The upper link of a model tractor's three-point hitch is set by hand and must stay at the angle where it is left, also with no implement. Sizes in mm, from its pivot on the tractor.

- Pivot: a fork with a 7.1 gap and an M3 screw. On the screw sits a brass sleeve 5 in diameter and 6 long, plus a flange 8 in diameter and 1 thick.
- Implement end: an M3 pin.
- It swings from hanging to past upright. Below it is a drawbar, its top 45.5 under the pivot. A pin head stands on that, 2 high and 8 in diameter, centred 16 behind the pivot.
- It carries only light hand forces.
- One for each of 30 tractors a year.

A link this light needs little friction to stay put, so a squeezed rubber ring does it, without a spring or a clamp to tighten.

The thickness follows from the ring. The fork's 7.1 mm gap less the 1 mm flange and a 4.8 mm link leaves 1.3 mm for the 1.5 mm cord, or 1.2 mm once the screw has drawn the fork against the sleeve. That squeezes the cord by 13 to 20 %.

The drawbar limits the length. With 40 mm between centres and an eye of 4.5 mm radius, the tip sweeps a radius of 44.5 mm. It passes 1 mm over the drawbar and just clears the pin head; a link 1 mm longer would touch that head.

It is printed flat and solid in PETG. The pivot eye is reamed to 5.1 mm for the sleeve, and the other eye is 3.2 mm for the implement's pin. The bar is 5 mm wide, and 7 mm over its middle 20 mm.

CAD program (CadQuery, mm):

```python
"""Top link."""

import cadquery as cq

LEAD_IN = 0.4
SLEEVE_HOLE = 5.1
LINK_T = 5
EYE_R = 4.5
IMPLEMENT_HOLE = 3.2
TOP_LINK_L = 40
TOP_LINK_T = 4.8


def bore(body, x, d):
    """A through hole with a lead-in."""
    return (
        body.faces(">Z")
        .workplane(origin=(x, 0, TOP_LINK_T))
        .cskHole(d, d + 2 * LEAD_IN, 90)
    )


eyes = (
    cq.Workplane("XY")
    .pushPoints([(0, 0), (TOP_LINK_L, 0)])
    .circle(EYE_R)
    .extrude(TOP_LINK_T)
)
bar = (
    cq.Workplane("XY")
    .center(TOP_LINK_L / 2, 0)
    .rect(TOP_LINK_L, LINK_T)
    .extrude(TOP_LINK_T)
)
grip = (
    cq.Workplane("XY")
    .center(TOP_LINK_L / 2, 0)
    .rect(TOP_LINK_L / 2, LINK_T + 2)
    .extrude(TOP_LINK_T)
    .edges("|Z")
    .fillet(1)
)

link = bar.union(eyes).union(grip)
link = bore(link, 0, SLEEVE_HOLE)
link = bore(link, TOP_LINK_L, IMPLEMENT_HOLE)

result = link
```
